A breaker's toggle has a pair of these, one on each side of a 2 mm lever, 200,000 a year. With the upper pivot as origin and the contacts closed, the knee pivot lies at (5.5, −18.6) mm. The upper pivot is a 3 mm rivet end that turns with the links, and the knee is a 4 mm pin that turns in them. The closed position must be set by contact with a fixed 8 mm sleeve centred at (16, −14). When the breaker trips, a fixed 5 mm pin must push the link round the upper pivot; seen from the link, the pin's centre ends at (13.2, −1.2). Each link carries up to 370 N in a fault, and has 1.5 mm of room in thickness.

Besides joining two pivots 19.4 mm apart, the link has a stop and a cam to provide. All three lie in one plane, so a flat stamping does the lot.

The body is 8 mm wide and 1.2 mm thick. At 370 N the knee pin presses on its hole with 370 / (4 x 1.2) = 77 MPa. A rounded lobe of 2.5 mm radius reaches out to the sleeve and stops the link there.

On the same side a straight flank faces the tripping pin. It gives the pin a lever of about 7.6 mm at the end of the push. Being straight, it lets the pin slide along without a jerk. Inside corners are rounded to 1.5 mm, so no crack starts beside the lobe or the cam. The slot that draws the lobe is symmetric, so a twin stands 3.6 mm out of the body's other edge; it touches nothing and does no work.

Sliding and striking call for a hard skin over a tough core. The link is pierced and blanked from 16MnCr5, case hardened and phosphated.

The model, in build123d:

```python
"""Upper link. Points are (y, z) in the breaker's own axes, where the upper pivot, HIP, lies at (-4.4, 64).

The lobe stops on the sleeve round the pivot of the cradle, the 2 mm lever, and so takes no torque from that lever;
in a trip the stop pin kicks the cam evenly.
"""

from math import atan2, cos, degrees, dist, radians, sin
from build123d import *

WIDTH = 107
LINK_T = 1.2
PIN_D = 4
TENON_D = 3
PIVOT_PLAY = 0.1
KNEE = (1.1, 45.4)
HIP = (-4.4, 64)
CRADLE = (11.6, 50)
STOP = (10.9, 60)
STUD_D = 5
SLEEVE_D = 8
LOBE_R = 2.5
TRIP = 17
KICK = 15.5
KICK_FLANK = 120  # direction of the upper links' straight cam flank


def polar(start, length, angle):
    return (start[0] + length * cos(radians(angle)), start[1] + length * sin(radians(angle)))


def heading(start, end):
    return degrees(atan2(end[1] - start[1], end[0] - start[0]))


def turned(point, centre, angle):
    return polar(centre, dist(centre, point), heading(centre, point) + angle)


def outline(corners, radius=0):
    """A polygon; a corner's third number is its own radius."""
    with BuildSketch(mode=Mode.PRIVATE) as sketch:
        points = [c[:2] for c in corners]
        area = sum(a[0] * b[1] - a[1] * b[0] for a, b in zip(points, points[1:] + points[:1]))
        Polygon(*(points if area > 0 else points[::-1]), align=None)
        for x, y, r, *_ in [(*c, radius) for c in corners]:
            if r:
                fillet(sketch.vertices().sort_by_distance((x, y, 0))[0], r)
    return sketch.sketch


def cross_holes(*holes):
    """Holes along x: (centre, diameter)."""
    for centre, diameter in holes:
        with Locations((0, *centre)):
            Cylinder(diameter / 2, WIDTH, rotation=(0, 90, 0), mode=Mode.SUBTRACT)


def make_link(end, width, lobes=(), cam=()):
    with BuildPart() as link:
        with BuildSketch(Plane.YZ):
            for centre, across in [(end, width), *[(lobe, 2 * LOBE_R) for lobe in lobes]]:
                SlotCenterPoint((Vector(end) + Vector(KNEE)) / 2, centre, across)
            if cam:
                add(outline(cam, 1.5))
            for amount in (1.5, -1.5):  # rounds the inside corners
                offset(amount=amount)
        extrude(amount=LINK_T / 2, both=True)
        cross_holes((end, TENON_D + 0.1), (KNEE, PIN_D + PIVOT_PLAY))
    return link.part


end = polar(turned(turned(STOP, CRADLE, TRIP), HIP, KICK), STUD_D / 2, KICK_FLANK + 90)
cam = [HIP, polar(end, 2.5, KICK_FLANK), polar(end, -6, KICK_FLANK), KNEE]

result = make_link(HIP, 8, [polar(CRADLE, LOBE_R + SLEEVE_D / 2, 180)], cam)
```
